Close a power module's case and hold its three M5 nuts, 8 mm across flats and 4.7 high, at y = −25, −5 and 15. Origin on the heat sink at mid-length; x across.

- Terminal legs, 10 x 1 mm, rise at x = 6.5 beside each nut and are folded over it, undersides at z = 29. Screws take 3 N m; their tips reach z = 20.6.
- The case opening is 15 x 65 mm. Its edge is at z = 24 along +x up to y = 25 and across the −y end, elsewhere at 21.5. Plan room: 20 x 68.
- Catches, 4.8 long and 0.6 deep, face down at z = 15, y = −15 and 5, both sides. Gel stands at 13.2.
- Two ribs leave a 1.6 mm gap on the centre line, y 27.4 to 33, up to z = 21.2.
- Four 2.8 x 0.8 tabs at y = 30, x = ±3.3 and ±7, tips at z = 30, take receptacles of 5 x 3.3 mm. The inner two differ by 1200 V.

V0 plastic; no tools to fit it. 100,000 a year.

Nut torque is the main load. Each nut sits in a hexagon pocket 8.2 mm across flats, in a boss cored to an even wall. The top is at z = 28.9, 0.1 below the folded terminals, so a tightened nut clamps metal only. Under each pocket a blind well to z = 19.6 clears the screw tip and keeps it from the circuit.

The lid passes the 3 N m to the case through pegs at the −y corners and a 1.4 mm barrier between the ribs, about 60 mm apart: some 50 N at each end. The barrier also parts the gate tabs and their two wells. Funnels under the well floors find the tabs.

Four snap arms, 4 mm wide, hook under the catches and end just above the gel. Two grooves across the top stretch the surface path between terminals from 10 to over 12 mm.

It is moulded in glass-filled V0 PBT, with a slide on each side to free the barbs.

The model, in build123d:

```python
"""Lid."""

from math import radians, tan
from build123d import *

LENGTH, WIDTH, HEIGHT = 93, 20, 30
DRAFT, PLAY = 0.5, 0.1
MOULD_GAP, CUT_GAP = 0.2, 0.3  # between two mouldings; between a moulding and a stamping
LEAN = tan(radians(DRAFT))
BASE_T = 3
RIM_Z = 0.6  # the plastic stays clear of the heat sink
BODY_L = 68
BLEND_R = 0.6
SEAM_Z, LOW_SEAM_Z = 24, 21.5
LEFT_STEP_Y, RIGHT_STEP_Y = -31.7, 25  # where the seam steps down on each side
ROOM_L, ROOM_W = 65.2, 15.2
CATCH_Z = 15
CATCH_OUT = 0.6
WAIST_L, WAIST_W = (size - 2 * (CATCH_Z - BASE_T) * LEAN for size in (ROOM_L, ROOM_W))
FUNNEL = 0.5
NICHE_Y = 32.7
TERMINAL_PITCH, FIRST_TERMINAL_Y = 20, -25
TERMINAL_YS = [FIRST_TERMINAL_Y + i * TERMINAL_PITCH for i in range(3)]
TERMINAL_W = 10
TERMINAL_T = 1
LEG_X = 6.5
PAD_Z = HEIGHT - TERMINAL_T
TAB_W = 2.8
TAB_T = 0.8
INNER_TAB_X, OUTER_TAB_X, TAB_Y = 3.3, 7, 30
TAB_XS = [OUTER_TAB_X, INNER_TAB_X, -INNER_TAB_X, -OUTER_TAB_X]  # cathode 1, gate 1, gate 2, cathode 2
LID_Z = PAD_Z - PLAY  # the warm case grows without lifting the terminals
LID_W = WIDTH - 2 * (LOW_SEAM_Z - RIM_Z) * LEAN
LID_CHAMFER = 1
LID_WALL = 1.5
GROOVE_YS = [y + TERMINAL_PITCH / 2 for y in TERMINAL_YS[:2]]
GROOVE_W, GROOVE_DEPTH, GROOVE_ANGLE = 4, 1.8, 10
DECK_Y, DECK_Z, BARRIER_T, WELL_WALL = 27, 26, 1.4, 0.9
WELL_FLOOR, FUNNEL_ANGLE, BARRIER_Y, BARRIER_Z = 1.1, 25, 26, 16
BOSS_AF, BOSS_R, POCKET_R, TIP_WELL_D, TIP_WELL_Z, BOSS_WALL = 11.6, 3, 0.5, 5.8, 19.6, 1.2
HOOK_YS, HOOK_W, HOOK_T, BARB_H = GROOVE_YS, 4, 0.85, 1.4
BARB_Z = CATCH_Z - MOULD_GAP
PEG_W, PEG_T, PEG_H, PEG_ROOT = 3, 1.4, 2, 1.2
RIM_X, RIM_Y = WAIST_W / 2 - PLAY, WAIST_L / 2 - PLAY
HIGH_RIM = [(-WIDTH, -LENGTH / 2), (WIDTH, -LENGTH / 2), (WIDTH, RIGHT_STEP_Y + MOULD_GAP),
            (RIM_X, RIGHT_STEP_Y + MOULD_GAP), (RIM_X, LEFT_STEP_Y + MOULD_GAP), (-WIDTH, LEFT_STEP_Y + MOULD_GAP)]
ARM_X = RIM_X - CATCH_OUT
NUT_AF = 8
NUT_H = 4.7
FROM_EDGE = (Align.CENTER, Align.MIN)


def hook_pair():
    """Two snap arms of the lid with their barbs"""
    tip_z, ceiling_z = BARB_Z - BARB_H, LID_Z - LID_WALL
    root_x = RIM_X + (ceiling_z - tip_z) * LEAN
    with BuildPart() as hooks:
        with BuildSketch(Plane.XY.offset(ceiling_z)):
            with Locations((root_x, 0)):
                Rectangle(root_x - ARM_X + HOOK_T + PLAY, HOOK_W, align=(Align.MAX, Align.CENTER))
        extrude(amount=tip_z - ceiling_z, taper=DRAFT)
        with BuildSketch(Plane.XZ):
            Polygon((ARM_X - PLAY, tip_z), (WIDTH, tip_z), (WIDTH, LOW_SEAM_Z), (ARM_X, LOW_SEAM_Z),
                    (ARM_X, BARB_Z), (root_x, BARB_Z), (root_x, BARB_Z - BARB_H / 4), align=None)
        extrude(amount=HOOK_W, both=True, mode=Mode.SUBTRACT)
        mirror(about=Plane.YZ)
    return hooks.part


ceiling_z, pocket_z, floor_z = LID_Z - LID_WALL, LID_Z - NUT_H - CUT_GAP, LOW_SEAM_Z + WELL_FLOOR
ceiling, boss_z = Plane.XY.offset(ceiling_z), pocket_z - BOSS_WALL
nuts = [(0, y) for y in TERMINAL_YS]
with BuildPart() as lid:
    with BuildSketch(Plane.XY.offset(LOW_SEAM_Z)):
        Rectangle(LID_W, BODY_L)
    extrude(amount=LID_Z - LOW_SEAM_Z, taper=DRAFT)
    chamfer(lid.edges().group_by(Axis.Z)[-1].sort_by(Axis.Y)[:3], LID_CHAMFER)
    with BuildSketch(Plane.XY.offset(DECK_Z)):  # low deck on both sides of the barrier
        with Locations((BARRIER_T / 2, DECK_Y)):
            Rectangle(WIDTH, WIDTH, align=Align.MIN)
        mirror(about=Plane.YZ)
    extrude(amount=LID_Z - DECK_Z, taper=-DRAFT, mode=Mode.SUBTRACT)
    with BuildSketch(Plane.XY.offset(DECK_Z)):  # a well for each pair of tabs
        with Locations((BARRIER_T / 2, DECK_Y)):
            Rectangle((LID_W - BARRIER_T) / 2 - WELL_WALL, BODY_L / 2 - DECK_Y - WELL_WALL, align=Align.MIN)
        mirror(about=Plane.YZ)
    extrude(amount=floor_z - DECK_Z, taper=DRAFT, mode=Mode.SUBTRACT)
    with BuildSketch(Plane.XY.offset(LOW_SEAM_Z)):  # cored from below
        with Locations((0, LID_WALL - BODY_L / 2)):
            RectangleRounded(LID_W - 2 * LID_WALL, BODY_L / 2 + DECK_Y - 2 * LID_WALL, BLEND_R, align=FROM_EDGE)
    extrude(amount=LID_Z - LID_WALL - LOW_SEAM_Z, taper=DRAFT, mode=Mode.SUBTRACT)
    with BuildSketch(ceiling), Locations(*[(0, y) for y in GROOVE_YS]):  # wall under the grooves
        Rectangle(LID_W - LID_WALL, GROOVE_W + 2 * BOSS_WALL)
    extrude(amount=-GROOVE_DEPTH, taper=GROOVE_ANGLE)
    with Locations(*[(0, y) for y in HOOK_YS]):
        add(hook_pair())
    with BuildSketch(Plane.YZ) as grooves:  # they lengthen the creepage path
        with Locations(*[(y, LID_Z - GROOVE_DEPTH / 2) for y in GROOVE_YS]):
            Trapezoid(GROOVE_W, GROOVE_DEPTH, 90 - GROOVE_ANGLE, rotation=180)
        fillet(grooves.vertices().group_by(Axis.Y)[0], BLEND_R)
    extrude(amount=WIDTH, both=True, mode=Mode.SUBTRACT)
    with BuildSketch(ceiling) as bosses:  # stepped bosses
        with Locations(*nuts):
            RegularPolygon(BOSS_AF / 2, 6, major_radius=False, rotation=30)
        fillet(bosses.vertices(), BOSS_R)
    extrude(amount=boss_z - ceiling_z, taper=DRAFT)
    with BuildSketch(ceiling), Locations(*nuts):
        Circle(TIP_WELL_D / 2 + BOSS_WALL)
    extrude(amount=TIP_WELL_Z - BOSS_WALL - ceiling_z, taper=DRAFT)
    with BuildSketch(Plane.XY.offset(pocket_z)) as pockets:  # nut pockets, a flat toward the terminal's slot
        with Locations(*nuts):
            RegularPolygon(NUT_AF / 2 + PLAY, 6, major_radius=False, rotation=30)
        fillet(pockets.vertices(), POCKET_R)
    extrude(amount=LID_Z - pocket_z, taper=-DRAFT, mode=Mode.SUBTRACT)
    with BuildSketch(Plane.XY.offset(pocket_z)), Locations(*nuts):  # blind wells for the screw tips
        Circle(TIP_WELL_D / 2)
    extrude(amount=TIP_WELL_Z - pocket_z, taper=DRAFT, mode=Mode.SUBTRACT)
    inner, outer = LEG_X - TERMINAL_T / 2 - CUT_GAP, LEG_X + TERMINAL_T / 2 + CUT_GAP
    with BuildSketch(*[Plane.XZ.offset(-y) for y in TERMINAL_YS]):  # terminal slots, led in from below and eased under the fold
        Polygon((inner - CUT_GAP - FUNNEL, boss_z), (outer + FUNNEL, boss_z), (outer + FUNNEL, ceiling_z),
                (outer, ceiling_z + FUNNEL), (outer, LID_Z), (inner - CUT_GAP, LID_Z), (inner, LID_Z - CUT_GAP),
                (inner, ceiling_z + FUNNEL), (inner - PLAY, pocket_z), align=None)
    extrude(amount=TERMINAL_W / 2 + CUT_GAP, both=True, mode=Mode.SUBTRACT)
    with BuildSketch(Plane.XY.offset(floor_z)), Locations(*[(x, TAB_Y) for x in TAB_XS]):  # funnels for the tabs
        Rectangle(TAB_T + 2 * PLAY, TAB_W + 2 * MOULD_GAP)
    extrude(amount=-WELL_FLOOR, taper=-FUNNEL_ANGLE, mode=Mode.SUBTRACT)
    with BuildSketch(Plane.XY.offset(LOW_SEAM_Z)):  # the skirt gives way to the housing's high rim
        Polygon(*HIGH_RIM, align=None)
    extrude(amount=SEAM_Z - LOW_SEAM_Z, mode=Mode.SUBTRACT)
    with BuildSketch(Plane.XY.offset(LOW_SEAM_Z)):  # the barrier runs down between the housing's ribs and locates the lid
        with Locations((0, BARRIER_Y)):
            Rectangle(BARRIER_T, NICHE_Y - BARRIER_Y, align=FROM_EDGE)
    extrude(amount=BARRIER_Z - LOW_SEAM_Z, taper=DRAFT)
    for root, z in (PEG_ROOT, SEAM_Z), (0, LOW_SEAM_Z - PEG_H):  # corner pegs; with the barrier they take the screws' torque
        with BuildSketch(ceiling):
            with Locations((RIM_X - PEG_W, PEG_T - RIM_Y)):
                Rectangle(PEG_W + root, PEG_T + root, align=(Align.MIN, Align.MAX))
            mirror(about=Plane.YZ)
        extrude(amount=z - ceiling_z, taper=DRAFT)

result = lid.part
```
